- Job: keep dust and splashes out of the groove where two links of a robot arm are clamped together.
- Datum: the seam's mid-plane and axis.
- It sits on a closed metal clamp, 88.5 mm in diameter and 7.0 mm wide.
- On each side stands a shoulder face, 3.75 mm from the mid-plane. One is 90 mm in diameter. At two of the three seams in an arm the other is a PTFE face, 89.8 mm in diameter, that turns past at up to 180°/s.
- To be fitted, it has to wait on the 90 mm barrel beside the seam and then slide onto the clamp. It comes off the same way for service.
- IP54, indoors, some oil and grease.
- Yearly need: 7,500.

The ring must stretch, resist grease and seal sideways, so it is compression moulded in NBR. It is endless, since a joint in it would leak.

Its bore is 87.9 mm as moulded. On the 88.5 mm clamp that is a stretch of 0.7%, which seats the ring but presses it on with less than 2 N in all (rubber of about 4 MPa). What makes it turn with the clamp is its lip on the fixed metal shoulder, where rubber grips harder than on PTFE. Passing over the 90 mm barrel takes 2.4%, which hands can manage.

The body is 6.5 mm wide, in a space of 7.5 mm between the shoulders. From each edge a small pointed lip stands out 0.8 mm. It touches on a narrow line, to keep drag low where the PTFE face turns past. For that it needs room to give way: with a 7.5 mm body and solid lips of 0.5 mm, 8.5 mm of rubber would be squeezed into 7.5 mm, drag on the PTFE and perhaps bulge off the clamp. Each lip has 0.5 mm of room beside the body and is pressed back by 0.3 mm, so both still touch if the ring is moulded 0.2 mm too narrow and the shoulders stand 0.2 mm too far apart. On the clamp the tips stand at 89.1 mm in diameter, so they meet the flat of both faces, even where the metal one has a 0.3 mm chamfer. Both edges are alike, so the ring can't be fitted the wrong way round. The wall is 1.3 mm.

The part in CadQuery (millimetres):

```python
"""Large seam ring."""

import cadquery as cq

LEAD_IN = 0.3
RING_WALL, RING_PROUD = 1, 0.25
RING_GRIP, RING_LIP, RING_ROOM = 0.3, 0.3, 0.5  # how far the seam ring is stretched by the clamp, its lips are pressed back, and its body stays off each shoulder


def turned(points):
    return cq.Workplane("XZ").polyline(points).close().revolve(360, (0, 0), (0, 1))


def make_seam_ring(r, ring):
    """As moulded. A lip on each edge seals on a shoulder, or runs on the slide ring."""
    half = ring / 2
    clamp_r = r + RING_PROUD - RING_WALL
    side = half - RING_ROOM
    edge = [(clamp_r - RING_GRIP, side), (clamp_r, half + RING_LIP), (r - LEAD_IN, side), (r + RING_PROUD, side)]
    return turned([*((x, -z) for x, z in edge), *edge[::-1]])


result = make_seam_ring(
    r=45,
    ring=7.5,  # space for the seam ring, between the shoulders
)
```
